One wheel of a coil-carrying rail car also takes the drive: a ring gear is fixed to it and brings 340 N m, or twice that if the car is blocked. It sits on a 55 mm axle against a spacer, whose face is the datum; from there outward, the gear's bore of 105 reaches from 0 to 16 and its six M10 screws stand on a circle of 130, the flat rail lies from 30 to 70 with its top 90 from the axle's centre, and 2 of side play to the rail is wanted. A locking assembly 55 × 85, 26 long, with a flange 91 across and 16 high over its screw heads, goes in from the outer end and clamps it to the axle; the load is up to 44 kN, when the car's lift cylinder pushes with its full force, a deck plate passes 103 from the axle's centre, scale lies on the rails, and 12 are made a year.

The wheel is turned from 42CrMo4, since a casting would need a pattern for 12 a year. The tread is hardened against scale, and bores and gear seat are ground.

- **Tread:** 180 across and 40 wide, with about 35 on the rail: 44,000/(180 × 35) = 7.0 N/mm². On the line of contact that is 0.418 × √(44,000 × 210,000/(35 × 90)) = 716 N/mm², which the hardened tread bears.
- **Flange:** it runs from 16 to 28, which leaves the 2 of play. At 200 across it reaches 10 past the rail's top and clears the deck by 3.
- **Gear seat:** a hub 105 across and 16 long centres the gear, and the flange's face backs it. Six M10 threads, 17 deep, run through the flange into the body behind. At 680 N m each screw's share is 680/(0.065 × 6) = 1.7 kN.
- **Axle:** a bore of 55 centres the wheel over 19 mm. Beyond it an 85 bore takes the locking assembly. A recess 18 deep sinks its flange and screw heads below the wheel's face.

The part in CadQuery (millimetres):

```python
"""Gear wheel. The wheel that carries the ring gear."""

import cadquery as cq

G38_D = 16.66
G38_PITCH = 1.337
PITCH = {4: 0.7, 6: 1, 8: 1.25, 10: 1.5, 12: 1.75, 16: 2, 24: 3, G38_D: G38_PITCH}
CORE = {4: 3.3, 6: 5, 8: 6.8, 10: 8.5, 12: 10.2, 16: 14, 24: 21, G38_D: 15.25}  # core holes
RELIEF_R, RELIEF_W = 0.8, 4  # undercut at a ground shoulder
JOURNAL_D = 55
TREAD_D, TREAD_W, WHEEL_FLANGE_D, WHEEL_FLANGE_T = 180, 40, 200, 12
HUB_D, HUB_L, HUB_PLAY = 105, 16, 0.04
WHEEL_W = HUB_L + WHEEL_FLANGE_T + TREAD_W
RECESS_D, RECESS_DEPTH = 96, 18
LOCK_D = 85
LOCK_L = 26
LOCK_SEAT_Z = WHEEL_W - RECESS_DEPTH - LOCK_L - 4
GEAR_PCD, GEAR_SCREWS, GEAR_SCREW, GEAR_TAP_DEPTH = 130, 6, 10, 17


def section(*corners):
    """Half section of a turned piece, from corners (diameter, z)."""
    return cq.Workplane("XZ").polyline([(d / 2, z) for d, z in corners]).close()


def undercut(d, z, way):
    """Corners of the relief at a shoulder, from the shoulder to the seat, which lies toward way."""
    floor = d - 2 * RELIEF_R
    return [(floor, z), (floor, z + way * RELIEF_W / 3), (d, z + way * RELIEF_W)]


def circle_at(d, z):
    """Selects the circular edges at height z, up to diameter d."""
    r = d / 2 + 0.1
    return cq.selectors.BoxSelector((-r, -r, z - 0.1), (r, r, z + 0.1), boundingbox=True)


def core_depth(d, depth):
    return depth + 3 * PITCH[d]


def blind_tap(d, depth):
    """A blind tapped hole, from z = 0 up, with the core drill's run-out and point."""
    core, end = CORE[d], core_depth(d, depth)
    return section(
        (0, 0), (d, 0), (d, depth), (core, depth), (core, end), (0, end + 0.3 * core)
    ).revolve(360, (0, 0), (0, 1))


def make_wheel():
    tread_z, floor = HUB_L + WHEEL_FLANGE_T, WHEEL_W - RECESS_DEPTH
    hub_d = HUB_D - HUB_PLAY
    return (
        section(
            (JOURNAL_D + 2, 0), (HUB_D - 2, 0), (hub_d, 1),
            *undercut(hub_d, HUB_L, -1)[::-1], (WHEEL_FLANGE_D - 3, HUB_L),
            (WHEEL_FLANGE_D, HUB_L + 1.5), (WHEEL_FLANGE_D, tread_z - 3),
            (WHEEL_FLANGE_D - 3, tread_z - 1.5), (TREAD_D, tread_z),
            (TREAD_D, WHEEL_W - 3), (TREAD_D - 6, WHEEL_W),
            (RECESS_D + 1, WHEEL_W), (RECESS_D, WHEEL_W - 0.5), (RECESS_D, floor),
            (LOCK_D + 1, floor), (LOCK_D, floor - 0.5), (LOCK_D, LOCK_SEAT_Z),  # locking hub 85, H8
            (JOURNAL_D, LOCK_SEAT_Z), (JOURNAL_D, 1),
        )
        .revolve(360, (0, 0), (0, 1))
        .edges(circle_at(hub_d, HUB_L)).fillet(RELIEF_R)
        .edges(circle_at(TREAD_D, tread_z)).fillet(2)
    )


tap = blind_tap(GEAR_SCREW, GEAR_TAP_DEPTH).val()
taps = (
    cq.Workplane("XY", origin=(0, 0, HUB_L))
    .polarArray(GEAR_PCD / 2, 0, 360, GEAR_SCREWS)
    .eachpoint(lambda loc: tap.moved(loc), True)
)

result = make_wheel().cut(taps)
```
